A servo motor's encoder needs a dust-tight cover that comes off for service and lets the feedback wires out at one side. Measure from the brake housing's rear face; angles start at the outlet side and run counter-clockwise, seen from the rear.

- The housing has a spigot 51.96 mm across and 3.5 long, with a 1 mm O-ring in a groove whose floor is 50.4 mm across.
- It has four M2.5 threads, 8 deep, 28.7 mm from the axis at 60° and every 90°.
- The encoder board is 48 mm across and ends at 19.6 mm. Its wires arch up to 28 mm.
- The body is 60 mm square, with corners cut back to 19 mm from the axis.
- A cable cover, 13 x 30 mm, sits on a flat 29 mm from the axis, from 8 to 21 mm. Its two M3 screws are at 14.5 mm, 10 mm either side of centre.
- Fifteen 0.7 mm wires pass out under it.
- The cap may end 45 mm from the datum. 10,000 are made a year.

The cap must seal, clear the wires and carry the cable cover. It is die-cast in A380, with only the mouth, screw holes, wire window and cover seat machined.

The mouth is turned to 52 mm, 3.8 deep. This leaves 0.8 mm for the 1 mm O-ring, a squeeze of one fifth, and a chamfer leads the ring in. Behind it the cast room tapers by 2°, and still clears the board's rim by 0.9 mm. The room is 28.5 mm deep under a 2.5 mm roof, just over the wire arch, so the cap is 31 mm long.

The sides have draft, so the cover's seat is milled flat at 29 mm; otherwise its gasket would be squeezed unevenly. The wire window is 6.5 x 9 mm. The cover's two M3 threads also run right through the wall, where the gasket does not seal them, so their screws go in with threadlocker, which does. M2.5 x 35 screws sit in recesses 3 mm deep, which hide their 2.5 mm heads, and reach 7 mm into the housing. A collar of 6 mm stands 0.5 mm proud at the mouth.

CAD program (FreeCAD, mm):

```python
"""Encoder cap."""

import math

import FreeCAD as App
import Part
from FreeCAD import Vector

SIDE = 60
RELIEF = 19  # from the axis to the walls of the corner reliefs
RELIEF_R = 7
EDGE_R = 2
DRAFT = 0.6  # outside of the castings
CORE_DRAFT = 2
STOCK = 0.5  # cast on where a cutter follows
CAST_R = 0.7  # inside corners of the castings
LEAD_IN = 0.4  # chamfer of bores, spigots and seats
FRONT_L, FRAME_L, LEAD_L, HOUSING_L, CAP_L = 19.5, 29, 12.5, 42, 31
FRAME_Z = FRONT_L
LEAD_Z = FRAME_Z + FRAME_L
HOUSING_Z = LEAD_Z + LEAD_L
CAP_Z = HOUSING_Z + HOUSING_L
CLEAR = {2.5: 2.9, 3: 3.4}
WINDOW_R = 2.5
SIDE_DEEP = 8  # windows and threads in the outlet side go right through the wall
SEAL_D = 52
SEAL_H = 3.5
COLLAR_L, CAP_INSET, CAP_EDGE_R = 6, 0.5, 1.2
CAP_TOP, CAP_ROOM_D = 2.5, 51.2
CAP_SCREW_R = 28.7
CAP_SCREW_ANGLE = 60
CAP_SINK_D = 5.3
CAP_SINK = 3
CAP_FLAT = 29
CAP_WINDOW_AT = 15.5
CAP_WINDOW_L = 6.5
CAP_WINDOW_W = 9
COVER_SCREW_SIDE = 10
FEEDBACK_Z = 111
FEEDBACK_L = 13
FEEDBACK_SCREW = FEEDBACK_L / 2
BUSH_NOSE = 1.5


def outline(inset=0, z=0):
    """The body's section: a square with four relieved corners."""
    side, relief = SIDE / 2 - inset, RELIEF - inset
    edge_r, relief_r = EDGE_R - inset, RELIEF_R + inset
    centre = relief + relief_r
    diagonal = math.sqrt(0.5)
    edges = []
    for quarter in range(4):
        turn = App.Rotation(Vector(0, 0, 1), 90 * quarter)

        def at(x, y):
            return turn.multVec(Vector(x, y, z))

        def corner(x, y):
            return at(x + edge_r * diagonal, y + edge_r * diagonal)

        edges += [
            Part.LineSegment(at(side, edge_r - relief), at(side, relief - edge_r)).toShape(),
            Part.Arc(at(side, relief - edge_r), corner(side - edge_r, relief - edge_r),
                     at(side - edge_r, relief)).toShape(),
            Part.LineSegment(at(side - edge_r, relief), at(centre, relief)).toShape(),
            Part.Arc(at(centre, relief), at(centre - relief_r * diagonal, centre - relief_r * diagonal),
                     at(relief, centre)).toShape(),
            Part.LineSegment(at(relief, centre), at(relief, side - edge_r)).toShape(),
            Part.Arc(at(relief, side - edge_r), corner(relief - edge_r, side - edge_r),
                     at(relief - edge_r, side)).toShape(),
        ]
    return Part.Wire(edges)


def drafted_body(inset, z, height):
    """A length of the body that narrows upward by the draft."""
    top_inset = inset + height * math.tan(math.radians(DRAFT))
    return Part.makeLoft([outline(inset, z), outline(top_inset, z + height)], True, True)


def bore_section(points):
    """The room inside a profile of (radius, z) points."""
    profile = [(0, points[0][1]), *points, (0, points[-1][1]), (0, points[0][1])]
    return Part.Face(Part.makePolygon([Vector(r, 0, z) for r, z in profile]))


def cap_screws(z):
    """Places of the four cap screws at height z."""
    angles = [math.radians(CAP_SCREW_ANGLE + 90 * i) for i in range(4)]
    return [Vector(CAP_SCREW_R * math.cos(a), CAP_SCREW_R * math.sin(a), z) for a in angles]


CAP_MOUTH = [(SEAL_D / 2 + LEAD_IN, 0), (SEAL_D / 2, 2 * LEAD_IN), (SEAL_D / 2, SEAL_H + 0.3)]
CAP_SCREW_AT = FEEDBACK_Z + FEEDBACK_SCREW - CAP_Z
CAP_FLAT_FROM, CAP_FLAT_TO = FEEDBACK_Z - CAP_Z - BUSH_NOSE, FEEDBACK_Z - CAP_Z + FEEDBACK_L + 0.5


def cap_casting():
    collar = drafted_body(0, -STOCK, COLLAR_L + STOCK)
    body = drafted_body(CAP_INSET, COLLAR_L, CAP_L - COLLAR_L)
    body = body.makeFillet(CAP_EDGE_R, [e for e in body.Edges if e.CenterOfMass.z > CAP_L - 0.01])
    casting = collar.fuse(body).removeSplitter()

    room_l = CAP_L - CAP_TOP + STOCK
    room_r = CAP_ROOM_D / 2
    room = Part.makeCone(room_r, room_r - room_l * math.tan(math.radians(CORE_DRAFT)), room_l, Vector(0, 0, -STOCK))
    room = room.makeFillet(2 * CAST_R, [e for e in room.Edges if e.CenterOfMass.z > CAP_L - CAP_TOP - 0.01])
    casting = casting.cut(room)

    # cored recesses for the screws' heads
    recess_l = CAP_SINK - STOCK
    recess_r = CAP_SINK_D / 2 - STOCK
    for place in cap_screws(CAP_L - recess_l):
        casting = casting.cut(
            Part.makeCone(recess_r - recess_l * math.tan(math.radians(3)), recess_r, recess_l, place))
    return casting


cap = cap_casting()
cap = cap.cut(Part.makeBox(2 * SIDE, 2 * SIDE, SIDE, Vector(-SIDE, -SIDE, -SIDE)))
cap = cap.cut(bore_section(CAP_MOUTH).revolve(Vector(0, 0, 0), Vector(0, 0, 1), 360))

for place in cap_screws(0):
    cap = cap.cut(Part.makeCylinder(CLEAR[2.5] / 2, CAP_L, place))
for place in cap_screws(CAP_L - CAP_SINK):
    cap = cap.cut(Part.makeCylinder(CAP_SINK_D / 2, CAP_SINK, place))

# seat of the outlet cover
cap = cap.cut(Part.makeBox(SIDE / 2 - CAP_FLAT, SIDE, CAP_FLAT_TO - CAP_FLAT_FROM,
                           Vector(CAP_FLAT, -SIDE / 2, CAP_FLAT_FROM)))

# wire window, and M3 for the cover
window = Part.makeBox(SIDE_DEEP, CAP_WINDOW_W, CAP_WINDOW_L,
                      Vector(CAP_FLAT - SIDE_DEEP, -CAP_WINDOW_W / 2, CAP_WINDOW_AT - CAP_WINDOW_L / 2))
window = window.makeFillet(WINDOW_R, [e for e in window.Edges if e.BoundBox.XLength > 1])
cap = cap.cut(window)
for y in (-COVER_SCREW_SIDE, COVER_SCREW_SIDE):
    cap = cap.cut(Part.makeCylinder(3 / 2, SIDE_DEEP, Vector(CAP_FLAT - SIDE_DEEP, y, CAP_SCREW_AT), Vector(1, 0, 0)))

result = cap.removeSplitter()
Part.show(result)
```
